The frame holds the filter over a robot vacuum's dust chamber and is lifted out by hand to empty the chamber (x ahead from the robot's centre, z from the ground). The chamber's upper walls stand at x −42.5 and −123.5, y ±75.5 at their top, z 63.3, and lean in by 0.6° down to a ledge at z 50 whose opening runs from x −46.2 to −119.8, y ±71.8; a foam seal 1.9 mm high when squeezed lies on the ledge. It carries a pleated filter of 96 by 46 by 8 mm over a 3.5 mm layer of mesh and foam, ribs of the shut lid hold it down at z 58.05, and the lid's underside is at z 65. With a clogged filter, 1,200 Pa of suction pulls it upward; 100,000 are made a year.

All air must pass the filter, so the frame is a tray that covers the whole chamber, 80 by 150 mm, with 0.38 mm to the walls, which have come in by 0.12 mm at its height. Its underside is at z 51.9, which sets the seal's squeeze. A rim 1.3 mm thick reaches down inside the ledge's opening with 0.4 mm of room and, together with the tray's edge, centres it.

The filter sits in a basket in the middle, 46 by 96 mm inside. Its floor is at z 46.5, so the stack of 3.5 and 8 mm ends at z 58, just under the lid's ribs. Sinking the basket through the tray uses the height below it. Eight windows of 20 by 21.5 mm let the air in, and the bars between them carry the mesh.

Suction lifts with 1,200 Pa × 0.012 m² = 14 N. The 1.5 mm tray overhangs the basket by 25 mm and sees about 1 MPa from this, so ABS is ample. Two upright tabs, 1.8 mm thick, give finger and thumb a hold. It is injection moulded.

The part in CadQuery (millimetres):

```python
"""Filter frame. A tray that covers the dust chamber, with the filter's basket in its middle and a tab for finger and thumb on each side."""

import cadquery as cq

WALL = 2
DRAFT = 0.6
BIN_SEAM = 48
BIN_TOP = 67
BIN_FRONT = -40
BIN_NOSE = 78
DUST_BACK = -126
NOSE_R = 10
DUST_R = 8
WELL_WALL = 2.5
FILTER_LEDGE = 6.2
FILTER_X, FILTER_L, FILTER_W, FILTER_Z, FILTER_SEAT, FILTER_TOP = (BIN_FRONT + DUST_BACK) / 2, 50, 100, 45, BIN_SEAM + WALL + 1.9, 58


def chamber_plan(inset=0):
    """The dust chamber, from the outside of its walls inward."""
    return (
        cq.Sketch()
        .rect(BIN_FRONT - DUST_BACK - 2 * inset, 2 * (BIN_NOSE - inset))
        .vertices(">X")
        .fillet(NOSE_R - inset)
        .reset()
        .vertices("<X")
        .fillet(max(DUST_R - inset, 0.5))
        .reset()
    )


def filter_plan(inset=0):
    return (
        cq.Sketch()
        .rect(FILTER_L - 2 * inset, FILTER_W - 2 * inset)
        .vertices()
        .fillet(max(2 - inset, 0.6))
        .reset()
    )


def level(z):
    """A workplane at height z, centred on the filter."""
    return cq.Workplane("XY", origin=(FILTER_X, 0, z))


basket_bottom = level(FILTER_SEAT).placeSketch(filter_plan(0.3)).extrude(FILTER_Z - FILTER_SEAT, taper=DRAFT)
basket_top = level(FILTER_SEAT).placeSketch(filter_plan(0.3)).extrude(FILTER_TOP - FILTER_SEAT, taper=DRAFT)
tray = level(FILTER_SEAT).placeSketch(chamber_plan(WELL_WALL + 0.5)).extrude(1.5)

# The rim thins downward on both its sides
rim_depth = FILTER_SEAT - (BIN_SEAM + 0.5)
rim = (
    level(FILTER_SEAT)
    .placeSketch(chamber_plan(FILTER_LEDGE + 0.4))
    .extrude(-rim_depth, taper=DRAFT)
    .cut(
        level(FILTER_SEAT)
        .placeSketch(chamber_plan(FILTER_LEDGE + 1.7))
        .extrude(-rim_depth, taper=-DRAFT)
    )
)

tab_y0, tab_y1 = FILTER_W / 2 - 1, BIN_NOSE - 5
tabs = (
    level(FILTER_SEAT + 1)
    .pushPoints([(0, (tab_y0 + tab_y1) / 2), (0, -(tab_y0 + tab_y1) / 2)])
    .rect(1.8, tab_y1 - tab_y0)
    .extrude(BIN_TOP - WALL - 0.05 - (FILTER_SEAT + 1), taper=DRAFT)
)

well = level(FILTER_TOP).placeSketch(filter_plan(2)).extrude(FILTER_Z + 1.5 - FILTER_TOP, taper=DRAFT)
windows = (
    level(FILTER_Z)
    .rarray(22, 23.5, 2, 4)
    .rect(20, 21.5)
    .extrude(1.5)
    .edges("|Z")
    .fillet(1)
)

result = (
    basket_bottom
    .union(tray)
    .union(rim)
    .union(tabs)
    .union(basket_top)
    .cut(well)
    .cut(windows)
)
```
